A 40 mm servo motor in a welding robot's wrist needs a gear on its 6 mm shaft, which is 25 mm long and has a 2 mm key from 16.6 to 24 mm, all counted from the motor's mounting face. The mating gear has 38 teeth of module 0.8, lies at 16 to 24 mm with its axis 22.8 mm away, and must turn at half the speed; the peak torque is 1.25 N m and the top speed 6,000 rpm, in grease. Motor and gear go in together through a 19 mm hole, so that a motor can be changed alone; 800 a year.

The axis distance and the halved speed call for 19 teeth. That makes the tip 16.8 mm, so the gear passes the 19 mm hole on its motor.

It is 10 mm wide, 1 mm more than its mate on each side. The full 8 mm face then stays in mesh even if the gear sits a little off along the shaft. Its front ends flush with the shaft.

Under the teeth, the keyway's corners lie 4.1 mm from the axis and the root lies at 6.6, so 2.5 mm of metal remain. That is enough for a separate keyed gear, and the motor can stay a standard one. The bore has 0.03 mm of play for sliding on. Retaining compound fills it and holds the gear along the shaft, which the key does not.

I choose 16MnCr5, turned, hobbed and case-hardened. The flanks are not ground afterwards, so each tooth is cut 0.035 mm thinner to allow for growth in hardening.

CAD program (build123d, mm):

```python
"""Wrist pinion. z = 0 is its rear end, 15 mm in front of the motor's mounting face; z points to the shaft's free end."""

import math
from collections import namedtuple
from build123d import *

Turned = namedtuple("Turned", "outside inside", defaults=((),))  # steps (diameter, up to z), from z = 0
Gear = namedtuple("Gear", "module teeth start end lash", defaults=(0.03,))  # lash: by so much each tooth is thinned
Keyway = namedtuple("Keyway", "width reach")  # after DIN 6885: the key is h9 wide, the slot of a hub that slides on D10
Motor = namedtuple("Motor", "square body cap flange pilot spigot circle m shaft reach key")
CLEARANCE = {3: 3.4, 4: 4.5, 5: 5.5, 6: 6.6, 8: 9, 10: 11, 12: 13.5, 16: 18}
PITCH = {3: 0.5, 4: 0.7, 5: 0.8, 6: 1, 8: 1.25, 10: 1.5, 12: 1.75, 16: 2}
LEAD_IN = 0.5
SLIP = 0.03  # play of keyed hubs


def polar(radius, angle, about=(0, 0)):
    return about[0] + radius * math.cos(math.radians(angle)), about[1] + radius * math.sin(math.radians(angle))


def rect(u0, u1, v0, v1, r=0):
    return [(u0, v0, r), (u1, v0, r), (u1, v1, r), (u0, v1, r)]


def square(side, r=0, about=(0, 0)):
    return rect(about[0] - side / 2, about[0] + side / 2, about[1] - side / 2, about[1] + side / 2, r)


def sign(side):
    return 1 if side[0] == "+" else -1


def pitch_of(cut):
    return cut.fine or PITCH.get(cut.size, 0)


def drill_depth(cut):
    """How deep the drill's full diameter goes: under a tap or reamer it leaves room for the lead."""
    return abs(cut.top - cut.bottom) + {"tap": 2 * pitch_of(cut), "ream": 1, "deep seat": 0.6}.get(cut.kind, 0)


WRIST_MOTOR = Motor(40, 104, 20, 5, 30, 2.5, 46, 3, 6, 25, Keyway(2, 4))
WRIST_PINION_TEETH = Gear(0.8, 19, 0, 10, 0.035)
WRIST_PINION = Turned([(16.8, 10)], [(WRIST_MOTOR.shaft + SLIP, 10)])


def spot(axis, level, at=(0, 0)):
    u, v = at[:2]
    return Vector({"X": (level, u, v), "Y": (u, level, v), "Z": (u, v, level)}[axis[-1]])


def corners(outline, inset=0):
    """Each corner of an outline, moved inward by inset, as one point or as the three points of its arc."""
    points = [Vector(p[0], p[1]) for p in outline]
    hand = math.copysign(1, sum(a.cross(b).Z for a, b in zip(points, points[1:] + points[:1])))
    for k, point in enumerate(points):
        come, go = (point - points[k - 1]).normalized(), (points[(k + 1) % len(points)] - point).normalized()
        turn = math.atan2(come.cross(go).Z, come.dot(go))
        point += Vector(-come.Y - go.Y, come.X + go.X) * (hand * inset / (1 + come.dot(go)))
        if not outline[k][2]:
            yield [point]
            continue
        radius = max(outline[k][2] - inset * hand * math.copysign(1, turn), min(outline[k][2], 1))
        tangent = radius * math.tan(abs(turn) / 2)
        yield [point - come * tangent, point + (go - come).normalized() * (radius / math.cos(turn / 2) - radius), point + go * tangent]


def loop(axis, level, outline, inset=0):
    bends = [[spot(axis, level, (p.X, p.Y)) for p in corner] for corner in corners(outline, inset)]
    edges = []
    for this, following in zip(bends, bends[1:] + bends[:1]):
        if len(this) == 3:
            edges.append(Edge.make_three_point_arc(*this))
        if (following[0] - this[-1]).length > 1e-5:
            edges.append(Edge.make_line(this[-1], following[0]))
    return Wire(edges)


def prism(axis, start, end, outline, inset=0):
    return Solid.extrude(Face(loop(axis, start, outline, inset)), spot(axis, end - start))


def spun(axis, profile, at=(0, 0)):
    """A solid of revolution through points (diameter, level)."""
    points = [spot(axis, level, (at[0] + d / 2, at[1])) for d, level in profile]
    return Solid.revolve(Face(Wire.make_polygon(points)), 360, Axis(spot(axis, 0, at), spot(axis, 1)))


def hole_profile(cut):
    """Points (diameter, depth) down the wall of a round feature."""
    d, depth, point = cut.size, abs(cut.top - cut.bottom), 0.5 / math.tan(math.radians(59))
    if cut.kind in ("tap", "ream"):
        core = d - pitch_of(cut) if cut.kind == "tap" else round(d) - (0.2 if d <= 13 else 0.5)
        return [(d, 0), (d, depth), (core, depth), (core, drill_depth(cut)), (0, drill_depth(cut) + core * point)]
    if cut.kind == "deep seat":
        return [(d, 0), (d, depth), (round(d) - 0.5, depth), (round(d) - 0.5, drill_depth(cut)), (0, drill_depth(cut))]
    if cut.kind == "countersink":
        return [(2.3 * d, 0), (CLEARANCE[d], (2.3 * d - CLEARANCE[d]) / 2), (CLEARANCE[d], depth), (0, depth)]
    mouth = [(d + 2 * LEAD_IN, 0), (d, LEAD_IN)] if cut.kind == "seat" else [(d, 0)]
    return [*mouth, (d, depth), (0, depth + d * point * (cut.kind == "drill"))]


def machine(cuts):
    """Takes faces, pockets, seats and holes out of the part that is being built."""
    tools = []
    for cut in cuts:
        if cut.kind in ("face", "pocket"):
            tools.append(prism(cut.side, cut.top + sign(cut.side) * 0.5, cut.bottom, cut.size))
        else:
            profile = [(d, cut.top - sign(cut.side) * depth) for d, depth in [(0, 0), *hole_profile(cut)]]
            tools += [spun(cut.side, profile, at) for at in cut.points]
    if tools:
        add(tools, mode=Mode.SUBTRACT)


def stepped(steps, out):
    """Points (diameter, z) along turned steps, with a lead-in on each edge; out is 1 for a shaft and -1 for a bore."""
    points, start = [], 0
    for k, (d, end) in enumerate(steps):
        before, after = (out * (d - steps[n][0]) if 0 <= n < len(steps) else math.inf for n in (k - 1, k + 1))
        edge = min(LEAD_IN if d > 15 else 0.3, (end - start) / 3)
        least = 20 if out < 0 and d < 17 else 3 * edge  # the steps inside a small bore stay sharp
        points += [(d - 2 * out * edge, start), (d, start + edge)] if before > least else [(d, start)]
        points += [(d, end - edge), (d - 2 * out * edge, end)] if after > least else [(d, end)]
        start = end
    return points


def turned(sizes):
    inside = stepped(sizes.inside, -1) or [(0, 0), (0, sizes.outside[-1][1])]
    return spun("Z", stepped(sizes.outside, 1) + inside[::-1])


def tooth_gaps(gear):
    """What is cut from between involute teeth of 20 degrees; a tooth stands on +x."""
    # The flanks stay as hobbed and hardened, and are thinned for the quench's growth
    pitch, pressure = gear.module * gear.teeth / 2, math.radians(20)
    base, root, tip = pitch * math.cos(pressure), pitch - 1.25 * gear.module, pitch + 1.1 * gear.module

    def flank(tooth, hand, *radii):
        rolls = [math.acos(min(base / radius, 1)) for radius in radii]
        halves = [(math.pi / 2 - gear.lash / gear.module) / gear.teeth + math.tan(pressure) - pressure - math.tan(roll) + roll for roll in rolls]
        return [spot("Z", gear.start, polar(radius, 360 * tooth / gear.teeth + hand * math.degrees(half))) for radius, half in zip(radii, halves)]

    foot, edges = max(base, root), []
    for k in range(gear.teeth):
        edges += [Edge.make_three_point_arc(*flank(k, hand, foot, pitch, tip)) for hand in (1, -1)]
        edges += [Edge.make_line(*flank(k, hand, root, foot)) for hand in (1, -1) if foot > root]
        edges += [Edge.make_line(*flank(k, -1, tip), *flank(k, 1, tip)), Edge.make_line(*flank(k, 1, root), *flank(k + 1, -1, root))]
    return Solid.extrude(Face(loop("Z", gear.start, square(3 * tip)), [Wire(edges)]), (0, 0, gear.end - gear.start))


def key_slot(keyway, start, end, play=0):
    return prism("Z", start, end, rect(0, keyway.reach - play, play / 10 - keyway.width / 2, keyway.width / 2 - play / 10))


sizes = WRIST_PINION
cuts = ()
gear = WRIST_PINION_TEETH
keyway = WRIST_MOTOR.key

with BuildPart() as piece:
    add(turned(sizes))
    machine(cuts)
    if keyway:
        add(key_slot(keyway, 0, sizes.outside[-1][1]), mode=Mode.SUBTRACT)
    if gear:
        add(tooth_gaps(gear), mode=Mode.SUBTRACT)

result = piece.part
```
